This wall closes the hollow left side shell of a driverless field robot toward the middle; 40 are needed a year, for use outdoors. With y rearward from mid-length and z up from the ground, its side-facing surface, 648 mm from the centreline, meets the shell at (-1098, 942), (-1036, 1060), (-515, 1213), (910, 1213) and (1048, 1060). It stands on a 40 mm tube (top z 765, middle 22 mm inboard) with M6 threads at y -850, -640, 400 and 860 and a 2.5 mm tray on it from y -475 to 165. M6 screws hold hood pins at (-270, 1180) and (560, 1180), struts of 250 N at (-332, 1140) and 140 N at (622, 1140), roof pegs at (-180, 1190) and (470, 1190), a roof screw at (145, 1000) and end panels at (±998, 790) and (±998, 872); cables cross at (-810, 860) and (770 ±140, 907); spray gear works beside y 230 to 530. The hood and strut screws end in 8 mm plates with M6 threads, welded to the wall's side-facing surface.

The outline follows the shell's corners, so the free choices are the sheet, the feet and the openings. I take 2 mm aluminium 5052: it resists rain, folds well and can be welded to the rest of the shell.

Two feet, 38 mm wide, are bent inward onto the tube. They stop at y -590 and start again at y 280. Between them the lower edge stands 4 mm above the tube, which clears the tray.

Windows with 40 mm corners pass the cables: 330 x 170 mm in front and 340 x 100 mm behind. A third, 500 x 140 mm, lies between them. From y 50 to 600 the sheet has no window, so splashes from the spray gear stay on their own side, except what runs through the 4 mm slit under the sheet, which is open as far as y 280.

Roof pegs and end panels get 8.7 mm holes for clinch nuts, because 2 mm of sheet is too thin to tap. The hood and strut screws pass through 6.6 mm holes into the threads of the 8 mm plates. The roof screw has an upright slot with 3 mm of travel. Small round reliefs at the upper corners make room for the neighbours' bends.

CAD program (CadQuery, mm):

```python
"""Left shell wall."""

import math
import cadquery as cq

CLEAR = {3: 3.4, 4: 4.5, 5: 5.5, 6: 6.6, 8: 9, 10: 11, 12: 13.5, 16: 17.5}  # clearance holes
CLINCH_HOLE = 8.7
CLEARANCE, ROOF_Z, HALF_LENGTH, HALF_PANEL = 705, 1215, 1050, 643
SKIN = 2
SHUT_GAP = 3
ROOF_FRONT, ROOF_REAR, FRONT_CREASE, REAR_CREASE = -335, 625, -515, 910
BROW_Y = -1026
BROW_Z = 1065
TAIL_TOP = 1060
SLOPE = (ROOF_Z - BROW_Z) / (FRONT_CREASE - BROW_Y)
FASCIA_RAKE = 25
WALL_X = HALF_PANEL + SHUT_GAP
NOSE_Y = -1098
NOSE_Z = 942
NOSE_TOP_Y = -1036
CHIN_Y = -1035
CHIN_Z = 704
LEG_YS = (-560, 250)
TUBE_W = 40
TUBE_H = 60
DECK_Z = CLEARANCE + TUBE_H
RAIL_X = WALL_X - TUBE_W / 2
CROSS_YS = (-890, -270, -20, 620, 920)
WALL_SCREW_YS = (-850, -640, 400, 860)
PIVOT_BACK = 65
PIVOT_Z = 1180
STRUT_FOOT = (62, -40)
ROOF_PEG_YS = (-180, 470)
ROOF_PEG_Z = 1190
FASCIA_SCREW_Y = 998
FASCIA_SCREW_ZS = (790, 872)
ROOF_SCREW = ((ROOF_REAR + ROOF_FRONT) / 2, 1000)

# outline of the shell, as (y, z)
SHELL_TOP = ROOF_Z - SKIN
CREASE = (FRONT_CREASE, SHELL_TOP)
NOSE_TOP = (NOSE_TOP_Y, SHELL_TOP + SLOPE * (NOSE_TOP_Y - FRONT_CREASE))
NOSE = (NOSE_Y, NOSE_Z)
CHIN = (CHIN_Y, CHIN_Z)
TAIL_CREASE = (REAR_CREASE, SHELL_TOP)
TAIL, TAIL_FOOT = (HALF_LENGTH - SKIN, TAIL_TOP), (HALF_LENGTH - FASCIA_RAKE - SKIN, CHIN_Z)
SEAM = 0.04  # each edge of a welded seam stands back by this
HOODS = {"near": (-1, ROOF_FRONT + PIVOT_BACK), "far": (1, ROOF_REAR - PIVOT_BACK)}
WALL_NUTS = [(y, ROOF_PEG_Z) for y in ROOF_PEG_YS] + [(way * FASCIA_SCREW_Y, z) for way in (-1, 1) for z in FASCIA_SCREW_ZS]
WALL_WINDOWS = [(-780, 905, 330, 170), (-200, 900, 500, 140), (770, 905, 340, 100)]  # middle, length, height; beside the spray gear the wall is closed


def from_pivot(end, u, v):
    way, y = HOODS[end]
    return (y + way * u, PIVOT_Z + v)


def level(a, b, z):
    """The point at height z on the line from a to b."""
    return (a[0] + (b[0] - a[0]) * (z - a[1]) / (b[1] - a[1]), z)


def foot(x, a, b):
    """A foot from y = a to y = b, with the bend that joins it to the wall."""
    inner, outer = SKIN, 2 * SKIN  # bend radii
    cx, cz = x + outer, DECK_Z + outer
    tip = x + TUBE_W - 2 - SEAM
    c = math.sqrt(0.5)
    return (
        cq.Workplane("XZ", origin=(0, b - SEAM, 0))
        .moveTo(x, cz)
        .threePointArc((cx - outer * c, cz - outer * c), (cx, DECK_Z))
        .lineTo(tip, DECK_Z)
        .lineTo(tip, DECK_Z + SKIN)
        .lineTo(cx, DECK_Z + SKIN)
        .threePointArc((cx - inner * c, cz - inner * c), (x + SKIN, cz))
        .close()
        .extrude(b - a - 2 * SEAM)
    )


def make_left_shell_wall():
    """Closes the side shell, and stands on the deck by two feet"""
    x = -(WALL_X + SKIN)
    outside = cq.Workplane("YZ", origin=(x, 0, 0))
    bottom = DECK_Z + 2 * SKIN - SEAM  # the flat wall ends where the bends begin
    corners = [NOSE, NOSE_TOP, CREASE, TAIL_CREASE, TAIL]
    wall = [level(TAIL, TAIL_FOOT, bottom), level(NOSE, CHIN, bottom), *corners]

    panel = outside.polyline(wall).close().offset2D(-SEAM).extrude(SKIN)
    for a, b in ((CROSS_YS[0], LEG_YS[0] - 30), (LEG_YS[1] + 30, CROSS_YS[-1])):
        panel = panel.union(foot(x, a, b))

    for y, z, length, height in WALL_WINDOWS:
        window = (
            cq.Workplane("YZ", origin=(x, y, z))
            .rect(length, height)
            .extrude(SKIN)
            .edges("|X")
            .fillet(40)
        )
        panel = panel.cut(window)

    pivots = [from_pivot(end, *spot) for end in HOODS for spot in ((0, 0), STRUT_FOOT)]
    panel = (
        panel.copyWorkplane(cq.Workplane("YZ", origin=(x, 0, 0)))
        .pushPoints(WALL_NUTS)
        .circle(CLINCH_HOLE / 2)
        .cutBlind(SKIN)
        .pushPoints(pivots)
        .circle(CLEAR[6] / 2)
        .cutBlind(SKIN)
        .pushPoints([ROOF_SCREW])
        .slot2D(3 + CLEAR[6], CLEAR[6], 90)
        .cutBlind(SKIN)
        .pushPoints(corners)  # room for the bends of the neighbouring sheets
        .circle(3)
        .cutBlind(SKIN)
    )

    screws = (
        cq.Workplane("XY", origin=(0, 0, DECK_Z))
        .pushPoints([(-RAIL_X, y) for y in WALL_SCREW_YS])
        .circle(CLEAR[6] / 2)
        .extrude(SKIN)
    )
    return panel.cut(screws)


result = make_left_shell_wall()
```
